Design the long member between a robot's roll shaft and its wrist. It turns with the shaft, and hoses and leads run through it.

- Length between end faces: 772 mm.
- Root end: a steel flange 168 mm across, with eight M8 threads on a 150 mm circle, 15 degrees to either side of each quarter. Two 8 mm pins stand on the same circle at 45 and 135 degrees.
- Wrist end: a face 158 mm across, with five M8 threads at 60 degree steps on a 140 mm circle. Two 6 mm pins stand on that circle, one in the vacant sixth place, at 180 degrees, and the other at 30 degrees. The angles at both ends run anticlockwise from one line, seen from the wrist end.
- Load at the wrist end: 400 N and 230 N m at rest, twice that when accelerating. Twist up to 280 N m.
- A clear way of at least 50 mm. Fitters must reach in to guide the lines.
- Every kilogram loads the joints behind it. Dust and splash. 400 a year.

I cast it in A356 round one core, so flanges, tube and hatch frames come in one light piece. A welded extrusion would lose strength at its joints, just where the bending is greatest.

The tube is about 100 mm wide and 105 mm high with a 7 mm wall. Its narrowest way is 56 mm, at the root. Two hatches on one side let a hand in. On the other side the wall runs on under a long cover pad with only two 28 mm ports, which keeps most of the length closed against twist.

From the wrist end, the root sees 2 × (230 + 400 × 0.772) = 1,080 N m, or 4M/nD = 3.6 kN on the worst of eight M8 screws. The flanges are 18 and 16 mm thick, with pockets milled behind them for the heads.

It is machined lying down, so reamed pin holes locate each end in place of a turned spigot.

CAD program (FreeCAD, mm):

```python
"""Forearm tube. It lies along X, with the root's face at x = 490 and the wrist's at x = 1262; angles run from Y toward Z."""

import math
import FreeCAD as App
import Part
from FreeCAD import Vector

DRAFT = 1.2
PITCHES = {3: 0.5, 4: 0.7, 5: 0.8, 6: 1, 8: 1.25, 10: 1.5, 12: 1.75, 16: 2}
CORE_HOLE = {3: 2.5, 4: 3.3, 5: 4.2, 6: 5, 8: 6.8, 10: 8.5, 12: 10.2, 16: 14}
CLEAR = {3: 3.4, 4: 4.5, 5: 5.5, 6: 6.6, 8: 9, 10: 11, 12: 13.5, 16: 17.5}
DRILL_POINT, DOWEL_ROOM = 140, 2
X, Y, Z = Vector(1, 0, 0), Vector(0, 1, 0), Vector(0, 0, 1)
FLIP = App.Placement(Vector(), App.Rotation(X, 180))
FLANK = App.Placement(Vector(), App.Rotation(X, 90))  # for outlines in X and Z; its normal is -Y


def facing(way, x=0, y=0, z=0, spin=0):
    """A place on a face: its Z points out of the face, along way."""
    across = Y if abs(way.x) > 0.9 else X
    turn = App.Rotation(across, way.cross(across), way, "ZXY")
    return App.Placement(Vector(x, y, z), turn * App.Rotation(Z, spin))


def on_circle(way, x, pcd, angle):
    """A place on a bolt circle about the X axis."""
    return facing(way, x, spin=angle) * App.Placement(Vector(pcd / 2, 0, 0), App.Rotation())


def corners(x, y):
    return [(x, y), (-x, y), (-x, -y), (x, -y)]


def wrap(circles, inset=0, z=0):
    """The wire of a band that runs anticlockwise round circles (u, v, radius), at height z."""
    rounds = [(Vector(u, v, z), r - inset) for u, v, r in circles]
    runs = []
    for (a, ra), (b, rb) in zip(rounds, rounds[1:] + rounds[:1]):
        along = b - a
        angle = math.atan2(along.y, along.x) - math.acos((ra - rb) / along.Length)
        out = Vector(math.cos(angle), math.sin(angle), 0)
        runs.append((a + out * ra, b + out * rb, b, rb, math.degrees(angle)))
    edges = []
    for (start, end, centre, r, angle), following in zip(runs, runs[1:] + runs[:1]):
        edges.append(Part.makeLine(start, end))
        edges.append(Part.makeCircle(r, centre, Z, angle, following[4]))
    return Part.Wire(edges)


def oblong(u0, u1, v0, v1, r):
    """The circles of a rectangle with round corners."""
    return [(u1 - r, v0 + r, r), (u1 - r, v1 - r, r), (u0 + r, v1 - r, r), (u0 + r, v0 + r, r)]


def prism(circles, place, z0, z1, inset=0):
    body = Part.Face(wrap(circles, inset, z0)).extrude(Z * (z1 - z0))
    return body.transformed(place.toMatrix())


def slab(circles, y0, y1, inset=0):
    """An outline in X and Z, straight from y0 to y1."""
    return prism(circles, FLANK, -y1, -y0, inset)


def drafted(circles, parting, y, edge=0, draft=DRAFT):
    """An outline in X and Z that narrows from the parting to y, with its outer edges rounded."""
    fall = abs(y - parting) * math.tan(math.radians(draft))
    body = Part.makeLoft([wrap(circles, 0, -parting), wrap(circles, fall, -y)], True, True)
    if edge:
        body = body.makeFillet(edge, [e for e in body.Edges if abs(e.CenterOfMass.z + y) < 1e-3])
    return body.transformed(FLANK.toMatrix())


def turned(profile, place=App.Placement()):
    """The body that a profile of (diameter, z, corner radius) gives about the place's Z."""
    points = [Vector(p[0] / 2, 0, p[1]) for p in profile]
    bends = []
    for k, (p, here) in enumerate(zip(profile, points)):
        if len(p) < 3:
            bends.append([here])
            continue
        r = p[2]
        a = (points[k - 1] - here).normalize()
        b = (points[(k + 1) % len(points)] - here).normalize()
        half = a.getAngle(b) / 2
        reach = r / math.tan(half)
        middle = here + (a + b).normalize() * (r / math.sin(half) - r)
        bends.append([here + a * reach, middle, here + b * reach])
    edges = []
    for k, bend in enumerate(bends):
        edges.append(Part.LineSegment(bends[k - 1][-1], bend[0]).toShape())
        if len(bend) == 3:
            edges.append(Part.Arc(*bend).toShape())
    body = Part.Face(Part.Wire(edges)).revolve(Vector(), Z, 360)
    return body.transformed(place.toMatrix())


def point_of(d):
    return d / 2 / math.tan(math.radians(DRILL_POINT / 2))


def drilled(places, d, depth):
    return [turned([(0, 0), (d, 0), (d, -depth), (0, -depth - point_of(d))], place) for place in places]


def tapped(places, size, depth, spare=3):
    """Blind threads, with the core hole some spare pitches deeper."""
    core, deep = CORE_HOLE[size], depth + spare * PITCHES[size]
    profile = [(0, 0), (size, 0), (size, -depth), (core, -depth), (core, -deep), (0, -deep - point_of(core))]
    return [turned(profile, place) for place in places]


def dowelled(places, dowel):
    """Reamed holes for half of a dowel, (diameter, length)."""
    return drilled(places, dowel[0], dowel[1] / 2 + DOWEL_ROOM)


ROOT_D = 168
TUBE_START = 490
TUBE_END, TUBE_WALL, ROOT_FLANGE, TIP_FLANGE = 1262, 7, 18, 16
TUBE_SECTION = [(38, -27, 12), (38, 27, 12), (22, 39.5, 12), (0, 2.5, 50), (-22, 39.5, 12), (-38, 27, 12), (-38, -27, 12), (-22, -39.5, 12), (0, -2.5, 50), (22, -39.5, 12)]
TUBE_ROOT = [(0, TUBE_START - 8), (ROOT_D, TUBE_START - 8), (ROOT_D, 513, 6), (140, 522, 12), (114, 552, 40), (92, 610), (0, 614)]
TUBE_TIP = [(0, 1186), (92, 1190), (116, 1243, 4), (158, 1245, 3), (158, TUBE_END + 8), (0, TUBE_END + 8)]
TUBE_PAD, TUBE_PAD_Y = oblong(620, 1222, -34, 34, 24), 53
TUBE_RECESS, RECESS_Y, TUBE_PORT_XS, TUBE_PORT_D = oblong(640, 1202, -19, 19, 18), 51, (876, 968), 28
TUBE_COVER_SCREWS = [(x, z) for x in range(646, 1200, 92) for z in (-27, 27)]
HATCH_XS, HATCH_Y = (750, 1108), -78
HATCH = oblong(-92, 92, -52, 38, 18)
HATCH_WINDOW = oblong(-68, 68, -32, 18, 22)
HATCH_SCREWS = [(x, z - 7) for x, z in corners(77, 29)]
ROOT_PCD, ROOT_ANGLES = 150, [quarter + side for quarter in (0, 90, 180, 270) for side in (-15, 15)]
TUBE_ROOT_SCREWS = [on_circle(X, TUBE_START + ROOT_FLANGE, ROOT_PCD, angle) for angle in ROOT_ANGLES]
FORK_PCD, FORK_ANGLES = 140, (0, 60, 120, 240, 300)  # the sixth place, behind the hatch, takes a dowel
FORK_SCREWS = [on_circle(-X, TUBE_END - TIP_FLANGE, FORK_PCD, angle) for angle in FORK_ANGLES]
ROOT_DOWEL, FORK_DOWEL = (8, 16), (6, 16)
ROOT_DOWELS = [on_circle(X, TUBE_START, ROOT_PCD, angle) for angle in (45, 135)]
FORK_DOWELS = [on_circle(X, TUBE_END, FORK_PCD, angle) for angle in (30, 180)]
SEAT_POCKETS = [(way, oblong(TUBE_START + ROOT_FLANGE, 602, -34, 34, 6.5), 58) for way in (Y, Z, -Y, -Z)]  # milled from outside: way, outline, floor
for seat in FORK_SCREWS:
    way = max((Y, Z, -Y, -Z), key=seat.Base.dot)
    x, across, out = facing(way).inverse().multVec(seat.Base)
    SEAT_POCKETS.append((way, oblong(x - 22, x, across - 15, across + 15, 6.5), round(out - 9)))


def tube_body():
    body = prism(TUBE_SECTION, facing(X), TUBE_START + 20, TUBE_END - 10)
    for end in (TUBE_ROOT, TUBE_TIP):
        body = body.fuse(turned(end, facing(X))).removeSplitter()
    body = body.fuse(drafted(TUBE_PAD, 36, TUBE_PAD_Y + 2)).removeSplitter()
    body = body.cut(drafted(TUBE_RECESS, TUBE_PAD_Y + 2, RECESS_Y, draft=15))
    for x in HATCH_XS:
        body = body.fuse(drafted(HATCH, 0, HATCH_Y - 2, edge=4).translated(X * x)).removeSplitter()
    return body


def tube_room():
    room = prism(TUBE_SECTION, facing(X), TUBE_START + 80, TUBE_END - 40, inset=TUBE_WALL)
    spaces = [turned([(0, TUBE_START - 7), (56, TUBE_START - 7), (56, 512), (80, 542), (80, TUBE_END + 7), (0, TUBE_END + 7)], facing(X))]
    spaces += [Part.makeCylinder(TUBE_PORT_D / 2, RECESS_Y - 30, Vector(x, 30, 0), Y) for x in TUBE_PORT_XS]
    for x in HATCH_XS:
        spaces.append(slab(HATCH, HATCH_Y + 10, -20, inset=9).translated(X * x))
        spaces.append(slab(HATCH_WINDOW, HATCH_Y - 2, -30).translated(X * x))
    return room.multiFuse(spaces).removeSplitter()


part = tube_body().cut(tube_room())
part = part.common(Part.makeBox(TUBE_END - TUBE_START, 400, 400, Vector(TUBE_START, -200, -200)))
part = part.cut([prism(outline, facing(way), floor, 100) for way, outline, floor in SEAT_POCKETS])
part = part.cut(drilled(TUBE_ROOT_SCREWS, CLEAR[8], ROOT_FLANGE + 1))
part = part.cut(drilled(FORK_SCREWS, CLEAR[8], TIP_FLANGE + 1))
part = part.cut(dowelled([place * FLIP for place in ROOT_DOWELS], ROOT_DOWEL))
part = part.cut(dowelled(FORK_DOWELS, FORK_DOWEL))
part = part.cut(slab(TUBE_PAD, TUBE_PAD_Y, TUBE_PAD_Y + 5, inset=-2))
part = part.cut(tapped([facing(Y, x, TUBE_PAD_Y, z) for x, z in TUBE_COVER_SCREWS], 4, 7, spare=2))
for x in HATCH_XS:
    part = part.cut(slab(HATCH, HATCH_Y - 5, HATCH_Y).translated(X * x))
    part = part.cut(tapped([facing(-Y, x + dx, HATCH_Y, z) for dx, z in HATCH_SCREWS], 4, 7, spare=2))

result = part.removeSplitter()
Part.show(result)
```
